A gantry's travel motor sits on its top beam and the driving pinions run on racks at bed height. This shaft brings the drive down on one side. From its lower end, it fits a pinion hub of 14 mm bore up to 34 mm, a plain bush of 14 mm bore at about 70 mm, and the hollow output of a gearbox, also 14 mm, from 1,846 to 1,953 mm. Both hubs have keyways for 5 x 5 x 25 mm keys, and two M6 set screws each, one on the key and one on the shaft, which hold it lengthways. The pinion's pitch radius is 18 mm and its middle is 10 mm up. It pushes with 0.5 kN at about 40 rpm. The shaft is fitted from above, through the gearbox, with the pinion and its key already in place. Twelve a year, indoors.

Because it goes in through the gearbox, the shaft can't have a shoulder. I saw it from 14 mm bright C45 bar, 1,954 mm long, and leave its bright surface as it is.

The torque is 500 × 0.018 = 9 N m, or 17 MPa. It twists the shaft by about 3°, which is 1 mm at the rack. Bending is the larger load: the pinion hangs some 60 mm below the bush, and the tooth force of 0.53 kN gives 32 N m, or 118 MPa. The steel bears that, but with that bush alone the shaft is too limp: with nearly 1.8 m free between bush and gearbox, it tilts by 2° in the bush, which a plain bush can't follow, and the pinion springs aside by 2 mm. So I ask the designer of the gantry's foot plate, which carries the first bush in a bolted block, for a second block and bush of the same size 150 mm above the first, at about 220 mm; that leaves 0.2° and 0.3 mm. The second bush bears 32 / 0.15 = 213 N, and its block needs two more holes for M6 screws in the plate. The shaft slides through both bushes and needs no change for the second, but mustn't be run without it.

Each end has a key seat 5 mm wide and 3 mm deep, open at the end. The lower one is 33 mm long and slides down over the key that waits in the pinion. The upper one is about 26 mm long and takes its key from above, once the shaft has been turned to suit.

The model, in CadQuery:

```python
"""Upright shaft."""

import cadquery as cq

SHAFT_D = 14
KEY_W = 5
KEY_L = 25
KEY_DEEP = 3
PLATE_12 = 12
TOP_Z = 2586
UPRIGHT_Z = (752, 2706)
CORNER_OUTPUT_HALF = 42.5
CORNER_OUTPUT_Z = 43
HUB_COLLAR = 22
PINION_L = 34


def slot(plane, ends, width, depth):
    """A slot with round ends, along a plane's x and into the material behind it."""
    return (
        cq.Workplane(plane)
        .center(middle(ends), 0)
        .slot2D(span(ends), width)
        .extrude(-depth)
    )


def span(limits):
    return limits[1] - limits[0]


def middle(limits):
    return (limits[0] + limits[1]) / 2


UPRIGHT_SEATS = [
    (-KEY_W, PINION_L - 1),
    (
        TOP_Z + PLATE_12 + CORNER_OUTPUT_Z + CORNER_OUTPUT_HALF + HUB_COLLAR - KEY_L - 1 - UPRIGHT_Z[0],
        span(UPRIGHT_Z) + KEY_W,
    ),
]
length = span(UPRIGHT_Z)
seats = UPRIGHT_SEATS

shaft = cq.Workplane("XY").circle(SHAFT_D / 2).extrude(length)
for ends in seats:
    plane = cq.Plane(origin=(SHAFT_D / 2, 0, 0), xDir=(0, 0, 1), normal=(1, 0, 0))
    shaft = shaft.cut(slot(plane, ends, KEY_W, KEY_DEEP))

result = shaft
```
